A flat strap buckle on the belt of an artificial leg needs a peg that fixes the strap's length. The peg stands on a bar 5 mm wide, cut from 1.9 mm stainless 304 sheet, and enters one of a row of 3 mm holes in a leather strap 1.5 mm thick. The strap may pull with 120 N, three times the leg's weight. The wearer changes holes by hand, next to clothing and in sweat. Each leg has two such buckles, so 600 pegs are needed a year.

The bar is stainless 304, so I turn the peg from the same grade: it welds to the bar without trouble, and both stand sweat alike.

Its diameter is 3 mm, to fill the strap's hole, and that leaves 1 mm of bar on each side for the weld. The full 120 N gives 120 / 7.1 = 17 MPa of shear, and about 34 MPa of bending at the root with the leather pulling at half its thickness. Strength is no issue.

Height is the real choice. At 2.5 mm the peg stands 1 mm above the leather: enough to keep the strap from riding off, and low enough not to catch on clothing. A 0.5 mm chamfer round the top helps it find the hole and takes off the sharp edge.

The model, in FreeCAD:

```python
"""Buckle stud. Stands on the buckle's second bar, in one of the strap's holes."""

import FreeCAD as App
import Part
from FreeCAD import Vector

LEAD = 0.5  # chamfers that lead a piece in
STUD_D = 3
STUD_H = 2.5

r = STUD_D / 2
shank = Part.makeCylinder(r, STUD_H - LEAD)
tip = Part.makeCone(r, r - LEAD, LEAD, Vector(0, 0, STUD_H - LEAD))
stud = shank.fuse(tip).removeSplitter()

result = stud
Part.show(result)
```
